When the owner winds our clockwork figure, clockwise as seen from behind, the gear train has to stand still; when he lets go, the spring has to drive it. Your part makes that one-way link between arbor and main wheel.

Datum is the wheel's rear face. The wheel is 0.8 mm thick, with six evenly spaced windows, each 2.8 mm radially by 2.5 mm, centred 4.9 mm from the axis. Directly behind it the arbor has a 2.5 mm square with corners cut to 3.1 mm, and a shoulder 0.3 mm behind the datum. All your part's body must fit in that 0.3 mm without rubbing hard on the wheel. Only what springs back during winding has more: round the shoulder, which is 5.2 mm across, there is another 0.7 mm behind it, up to a loose guard disc. A neighbouring pinion limits you to 7.5 mm from the axis.

It drives with up to 40 N·mm and slips about four turns per winding. Oiled once. 30,000 a year.

With 0.3 mm of room there is no place for a separate pawl and spring, so one piece does both jobs. It is blanked from hard spring strip, 0.2 mm thick, which leaves 0.1 mm to the wheel. The tips are then bent.

A hub with a 2.55 mm square hole sits on the arbor. Two clicks, 1.8 mm wide, curve round the hub; that gives each some 8 mm of length to flex inside a radius of 6.2 mm. Their tips are bent 25° and reach 0.6 mm into the wheel's windows. Turned one way, they push on a window's edge. Turned the other, the slope lifts them out.

The clicks stand opposite each other, and six windows let both catch at once. They share the load: 40/4.8 is 8.3 N, or about 4 N each. Lifting 0.6 mm costs roughly 500 MPa in bending, which spring steel takes repeatedly.

CAD program (CadQuery, mm):

```python
"""Ratchet disc. Z forward from the arbor's shoulder; the datum, the wheel's rear face, is at Z = 0.3. Two springy clicks dip into the main wheel's windows: they drive it, and ride over it during winding."""

import math

import cadquery as cq

ARBOR_SQUARE = 2.5
RATCHET_THICK, RATCHET_HUB, RATCHET_R, CLICK_WIDTH, CLICK_TIP, CLICK_ANGLE, CLICK_BEND = 0.2, 2.9, 4.8, 1.8, 1.5, 25, 0.8


def rounded_polygon(corners):
    """A sketch through corners (x, y) or (x, y, radius)."""
    points = [c[:2] for c in corners]
    sketch = cq.Sketch().polygon([*points, points[0]])
    for x, y, *radius in corners:
        if radius:
            sketch = sketch.reset().vertices(cq.selectors.NearestToPointSelector((x, y, 0))).fillet(radius[0])
    return sketch.reset()


CLICK_IN, CLICK_OUT = RATCHET_R - CLICK_WIDTH / 2, RATCHET_R + CLICK_WIDTH / 2


def ratchet_outline(click_end):
    """A hub with two clicks that curve round it. The first is cut off at Y = click_end; with 0, the flat clicks end where their bent tips begin."""
    hub, root = RATCHET_HUB, 0.6
    half = [(hub, hub, 1.8), (root, hub, 0.45), (root, CLICK_IN, 0.45), (CLICK_IN, CLICK_IN, 2.8), (CLICK_IN, click_end), (CLICK_OUT, click_end), (CLICK_OUT, CLICK_OUT, 2.8 + CLICK_WIDTH), (-hub, CLICK_OUT, 2)]
    return [(way * x, way * y, *r) for way in (1, -1) for x, y, *r in half]


def ratchet_hole():
    return cq.Sketch().rect(ARBOR_SQUARE + 0.05, ARBOR_SQUARE + 0.05).vertices().fillet(0.2).reset()


def bend_point(radius, angle, tip=0):
    """A point (y, z) on the click's bend, or further along the tangent by tip."""
    a = math.radians(angle)
    return (
        -radius * math.sin(a) - tip * math.cos(a),
        CLICK_BEND + RATCHET_THICK - radius * math.cos(a) + tip * math.sin(a),
    )


outer = CLICK_BEND + RATCHET_THICK
click = (
    cq.Workplane("YZ", origin=(CLICK_IN, 0, 0))
    .moveTo(0, 0)
    .threePointArc(bend_point(outer, CLICK_ANGLE / 2), bend_point(outer, CLICK_ANGLE))
    .lineTo(*bend_point(outer, CLICK_ANGLE, CLICK_TIP))
    .lineTo(*bend_point(CLICK_BEND, CLICK_ANGLE, CLICK_TIP))
    .lineTo(*bend_point(CLICK_BEND, CLICK_ANGLE))
    .threePointArc(bend_point(CLICK_BEND, CLICK_ANGLE / 2), (0, RATCHET_THICK))
    .close()
    .extrude(CLICK_WIDTH)
)
disc = (
    cq.Workplane("XY")
    .placeSketch(rounded_polygon(ratchet_outline(0)))
    .extrude(RATCHET_THICK)
    .cut(cq.Workplane("XY").placeSketch(ratchet_hole()).extrude(RATCHET_THICK))
    .union(click)
    .union(click.rotate((0, 0, 0), (0, 0, 1), 180))
)

result = disc
```
